Root of a robotic thumb: it carries the first link and houses the drive; 20 a year. Datum: the knuckle bolt, x along it, z to the tip, palm at −y, in mm.

- First link: tongue 7.8 wide, radius 6.8, between shoulders hollowed to radius 8.6, on an M3 bolt, turning from 35° behind straight, where its heel stands on the fork's floor 7.4 below the bolt, to 60° ahead; a rubber band hooks on behind.
- Gearmotor 12×10×28, lying along the thumb, rear end at z −60.5. An encoder board 11.6×12×1 lies against that end; its magnet and the rear shaft reach z −65, in a well in the sleeve's floor. Spool Ø10, from 1 to 9 ahead of the gearbox, then a Ø4.6 journal to 13.4.
- A 0.5 nylon line leaves the spool's back 3.3 ahead of the gearbox with 58 N, and must pass the bolt 6.5 in front.
- It stands in a sleeve 16.7 wide, from y −8.6 to 8, floor z −62. M3 screws enter from behind at z −36.7 and −51.7; a 12×2.4 plug enters at z −59.5.
- A 2.5 wide cable tie goes round at z −8.
- 20 N backward at the thumb tip, 56 above the bolt.

The drive has to go in with its line already threaded, so I make a trough that opens toward the palm. The sleeve then shuts it. A 12.2 mm pocket in a 16.5 mm body leaves walls of 2.15 mm. Flat faces stop the motor from turning, and ledges at the round seats of spool and can locate the gearbox lengthwise.

The line's 58 N pulls sideways on the motor's shaft, so the spool's journal runs in a narrow seat of 4.8 mm. From the spool the line must change direction by some 118°. Plastic would wear there, so it turns round a 3 × 12 mm hardened pin, pressed into a reamed hole, and runs on to the fork through a 2.4 mm tunnel without touching it.

The fork has an 8.3 mm slot and seats for an M3x14 screw and its nut. Nut pockets for the mounting screws lie under the motor. PETG, printed on its back with the trough upward.

The part in build123d (millimetres):

```python
"""Thumb holder."""

from collections import namedtuple
from math import asin, atan2, cos, hypot, sin, tan
from build123d import *

UP = (Align.CENTER, Align.CENTER, Align.MIN)
NUT_POCKET_AF, NUT_POCKET_H = 5.7, 2.5
CLEAR_D, PIVOT_D, HEAD_BORE_D = 3.4, 3.3, 6
DOWEL_D, DOWEL_GRIP = 3, 0.02  # ISO 8734 dowel pins, and their press in a reamed hole
LEAD_IN = 0.4
FIT = 0.2  # between printed pieces that are pushed together
FINGER_W, EDGE_R = 16.5, 3.5
BASE_R = 8
FORK_W = 8.3
HINGE_GAP = 0.6  # at a fork's nose and floor; wider than the pivot's play, so that the tendon's pull rests on the bolt
FRONT_IN = 1.2  # the tongue's face, inside the hinge's radius
FLOOR_IN = FRONT_IN - HINGE_GAP  # the fork's floor, likewise
TENDON_D = 0.5
Joint = namedtuple("Joint", "r lever lip_at opens wrap", defaults=(0, 0))
BASE = Joint(BASE_R, 6.5, 45)
HINGE_HEAD_IN = 2.75
POST_W, POST_DROP, LIP, LIP_T = 3, 8.5, 0.7, 0.9
NOTCH_DEPTH = 2.2
NOTCH_LANE = 1.8
HOLDER_NECK, HOLDER_L, HOLDER_STEP = 14, 62, 1
MOTOR_Y, MOTOR_Z = -3.5, -28.5  # middle of the gearbox's front face
THUMB_DROP = 4  # the thumb's drive and screws sit this much lower in its holder
MOUNT_Z = (-32.7, -47.7)
MOUNT_WALL = 2
SPOOL_ROOM_D, SPOOL_ROOM_L, SPOOL_SEAT_L = 10.8, 11, 2.8
GUIDE_Y = 5
GUIDE_HOLE_L = 13.5
GUIDE_WINDOW = (0.5, 3.5)
TUNNEL_D = 2.4
TIE_Z = -8
TIE_W = 2.5
TIE_SEAT = 0.2
MOTOR_W, MOTOR_T, GEARBOX_L, MOTOR_L = 12, 10, 12.5, 28  # the terminals stand out behind this length
SPOOL_CORE = 5
JOURNAL_D = 4.6
SPOOL_CHEEK = 1
WIND_L = 2.4
SPOOL_LIFT = 1
WIND_R, WIND_Z = (SPOOL_CORE + TENDON_D) / 2, SPOOL_LIFT + SPOOL_CHEEK + 0.55 * WIND_L  # two turns fit below: a digit's travel and the line's stretch
SMALL_PITCH = 2
SOCKET_Z = MOTOR_Z - MOTOR_L + SMALL_PITCH / 2
PLUG_SLOT = (13, 3.4)
PITCH = 19
GUSSET_H = HOLDER_L + SOCKET_Z + PLUG_SLOT[1] / 2
MIDDLE_TOP = 142
FINGERS = {"index": (1.5 * PITCH, MIDDLE_TOP - 8), "middle": (0.5 * PITCH, MIDDLE_TOP),
           "ring": (-0.5 * PITCH, MIDDLE_TOP - 10), "little": (-1.5 * PITCH, MIDDLE_TOP - 24)}  # each finger's x, and the palm's edge there; for finger holders only
SPACERS = ((17.3, 88.8), (-25.9, 60.4))
SPACER_ROOM_D = 7
SERVO_BASE = 75.5
LUG_GAP = 0.3
PIVOT_L = 12
PIVOT_RELIEF = SERVO_BASE + PIVOT_L + LUG_GAP - (FINGERS["index"][1] + HOLDER_NECK - HOLDER_L)  # how far one side wall ends short; for finger holders only


def across(y):
    """A sketch plane seen from the palm side, at depth y; it extrudes toward -y."""
    return Plane.XZ.offset(-y)


def block(xs, ys, zs, mode=Mode.ADD):
    with Locations((sum(xs) / 2, sum(ys) / 2, sum(zs) / 2)):
        Box(abs(xs[1] - xs[0]), abs(ys[1] - ys[0]), abs(zs[1] - zs[0]), mode=mode)


def bore(at, way, d, depth, lead=LEAD_IN):
    """A hole with a chamfered mouth."""
    with Locations(Plane(at, z_dir=way)):
        Cylinder(d / 2, depth, align=UP, mode=Mode.SUBTRACT)
        if lead:
            Cone(d / 2 + lead, d / 2, lead, align=UP, mode=Mode.SUBTRACT)


def nut_pocket(at, way, corner, depth=NUT_POCKET_H):
    """A hexagonal pocket for an ISO 4032 M3 nut, with a lead-in."""
    plane = Plane(at, x_dir=corner, z_dir=way)
    with BuildSketch(plane) as hexagon:
        RegularPolygon(NUT_POCKET_AF / 2, 6, major_radius=False)
    extrude(hexagon.sketch, depth, mode=Mode.SUBTRACT)
    with BuildSketch(plane) as mouth:
        RegularPolygon(NUT_POCKET_AF / 2 + 0.3, 6, major_radius=False)
    extrude(mouth.sketch, 0.3, taper=45, mode=Mode.SUBTRACT)


def rounded_blank(part, profile):
    """A digit's side profile at full width, with both side faces rounded off."""
    extrude(profile, FINGER_W / 2, both=True)
    sides = part.faces().filter_by(Plane.YZ)
    fillet(sides.edges(), EDGE_R)


def heading(a, b):
    """The angle from +z toward +y of a taut line between two rounds (y, z, radius); it passes behind one whose radius is negative."""
    return atan2(b[0] - a[0], b[1] - a[1]) + asin((a[2] - b[2]) / hypot(b[0] - a[0], b[1] - a[1]))


def touch(round_, angle):
    """Where a line with that heading lies on a round."""
    y, z, radius = round_
    return y - radius * cos(angle), z + radius * sin(angle)


def guide_round(drop):
    """The steel pin that turns the tendon from the spool toward the knuckle."""
    radius = (DOWEL_D + TENDON_D) / 2
    return GUIDE_Y, MOTOR_Z - drop + WIND_Z + radius, -radius


def band_post(back, z, way):
    """The round end of a post on a digit's back, with the lip that keeps the band on."""
    with BuildSketch(across(back)) as post:
        with Locations((0, z)):
            Circle(POST_W / 2)
    extrude(post.sketch, NOTCH_DEPTH + 0.5)
    with BuildSketch(across(back)) as lip:
        with Locations((0, z + way * LIP / 2)):
            SlotCenterToCenter(LIP, POST_W, rotation=90)
    extrude(lip.sketch, LIP_T)


def fork(r, y, z):
    """The outer end of a piece: band notch, slot, and the seats of an M3x14 screw and its nut."""
    back, floor, post = y + r, z - r + FLOOR_IN, z - POST_DROP
    with BuildSketch(across(back)) as notch:
        with Locations((0, (post + z) / 2)):
            SlotCenterToCenter(POST_DROP, POST_W + 2 * NOTCH_LANE, rotation=90)
        with Locations((0, (post + z) / 2)):
            Rectangle(POST_W, POST_DROP, mode=Mode.SUBTRACT)
    extrude(notch.sketch, NOTCH_DEPTH, mode=Mode.SUBTRACT)
    band_post(back, post, -1)
    block((-FORK_W / 2, FORK_W / 2), (y - 2 * r, y + 2 * r), (floor, z + 2 * r), Mode.SUBTRACT)
    bore((-FINGER_W / 2, y, z), (1, 0, 0), PIVOT_D, FINGER_W, 0)
    bore((-FINGER_W / 2, y, z), (1, 0, 0), HEAD_BORE_D, HINGE_HEAD_IN, 0.3)
    nut_pocket((FINGER_W / 2, y, z), (-1, 0, 0), (0, 1, 0))


def guide_run(drop):
    """Where the tendon leaves the guide pin and where it crosses the fork's floor; it drifts from the spool's side to the middle."""
    pin, floor = guide_round(drop), FLOOR_IN - BASE_R
    angle = heading(pin, (0, 0, BASE.lever))
    y, z = touch(pin, angle)
    return Vector(0.6 * WIND_R, y, z), Vector(0.1 * WIND_R, y + (floor - z) * tan(angle), floor)


thumb = True

drop = THUMB_DROP if thumb else 0
front, floor, half = MOTOR_Z - drop, MOTOR_Y + (MOTOR_T + FIT) / 2, (MOTOR_W + FIT) / 2
with BuildPart() as part:
    with BuildSketch(Plane.YZ, mode=Mode.PRIVATE) as profile:
        with Locations((0, -HOLDER_NECK)):
            SlotCenterToCenter(2 * HOLDER_NECK, 2 * BASE_R, rotation=90)
    rounded_blank(part, profile.sketch)
    split(bisect_by=Plane.XY.offset(-HOLDER_NECK))
    with BuildSketch(Plane.XY.offset(-HOLDER_NECK)) as trough:
        with Locations((0, HOLDER_STEP / 2)):
            Rectangle(FINGER_W, 2 * BASE_R - HOLDER_STEP)
        chamfer(trough.vertices(), LEAD_IN)
    extrude(amount=HOLDER_NECK - HOLDER_L)
    if thumb:
        with BuildSketch(Plane.XY.offset(TIE_Z)):
            Rectangle(2 * FINGER_W, 2 * FINGER_W)
            RectangleRounded(FINGER_W - 2 * TIE_SEAT, 2 * BASE_R - 2 * TIE_SEAT, EDGE_R - TIE_SEAT, mode=Mode.SUBTRACT)
        extrude(amount=TIE_W / 2 + 0.1, both=True, mode=Mode.SUBTRACT)
    else:  # finger holders only, not run for the thumb: a scallop in one side, and side walls that end short
        x, top = FINGERS["index"]
        bore((SPACERS[0][0] - x, BASE_R, SPACERS[0][1] - top - HOLDER_NECK), (0, -1, 0), SPACER_ROOM_D, 2 * BASE_R, 0)
        block((-FINGER_W / 2, 0), (-BASE_R, BASE_R), (-HOLDER_L, PIVOT_RELIEF - HOLDER_L), Mode.SUBTRACT)
        block((0, FINGER_W / 2), (-BASE_R, BASE_R), (-HOLDER_L, GUSSET_H - HOLDER_L), Mode.SUBTRACT)  # the other side wall
    fork(BASE_R, 0, 0)
    # The round seats of spool and can leave ledges that locate the gearbox both ways
    block((-half, half), (-BASE_R, floor), (front - GEARBOX_L - FIT, front), Mode.SUBTRACT)
    # The spool's journal runs in the narrow seat, whose floor takes the tendon's pull with the gearbox's bush
    for d, length in ((SPOOL_ROOM_D, SPOOL_ROOM_L), (JOURNAL_D + FIT, SPOOL_ROOM_L + SPOOL_SEAT_L)):
        with BuildSketch(Plane.XY.offset(front)):
            with Locations((0, MOTOR_Y)):
                Circle(d / 2)
                Rectangle(d, BASE_R, align=(Align.CENTER, Align.MAX))
        extrude(amount=length, mode=Mode.SUBTRACT)
    with BuildSketch(Plane.XY.offset(front + SPOOL_ROOM_L)):
        with Locations((0, HOLDER_STEP - BASE_R)):
            Trapezoid(JOURNAL_D + FIT + 2 * LEAD_IN, 2 * LEAD_IN, 45, align=(Align.CENTER, Align.MIN))
    extrude(amount=SPOOL_SEAT_L, mode=Mode.SUBTRACT)
    with BuildSketch(Plane.XY.offset(front)):
        with Locations((0, MOTOR_Y)):
            Circle(half)
            Rectangle(2 * MOTOR_W, MOTOR_T + FIT, mode=Mode.INTERSECT)
            Rectangle(2 * half, BASE_R, align=(Align.CENTER, Align.MAX))
    extrude(amount=-MOTOR_L, mode=Mode.SUBTRACT)
    block((-PLUG_SLOT[0] / 2, PLUG_SLOT[0] / 2), (-BASE_R, BASE_R), (-HOLDER_L, SOCKET_Z - drop + PLUG_SLOT[1] / 2), Mode.SUBTRACT)
    with BuildSketch(across(HOLDER_STEP - BASE_R)):
        with Locations((0, front - MOTOR_L / 2)):
            Rectangle(2 * half + 2 * LEAD_IN, MOTOR_L + 2 * LEAD_IN)
    extrude(amount=-LEAD_IN, taper=45, mode=Mode.SUBTRACT)
    for z in MOUNT_Z:
        nut_pocket((0, floor, z - drop), (0, 1, 0), (0, 0, 1), BASE_R - MOUNT_WALL - floor)
        bore((0, BASE_R, z - drop), (0, -1, 0), CLEAR_D, MOUNT_WALL)
    # The tendon comes out through a window in the back, round the guide pin, and runs straight on without touching its tunnel
    block(GUIDE_WINDOW, (MOTOR_Y, BASE_R), (front + WIND_Z - 1.5, front + SPOOL_ROOM_L), Mode.SUBTRACT)
    start, end = guide_run(drop)
    run = (end - start).normalized()
    bore(end + run * TUNNEL_D, -run, TUNNEL_D, (end - start).length - 1, 0)
    bore((FINGER_W / 2, *guide_round(drop)[:2]), (-1, 0, 0), DOWEL_D - DOWEL_GRIP, GUIDE_HOLE_L, 0.3)

result = part.part
```
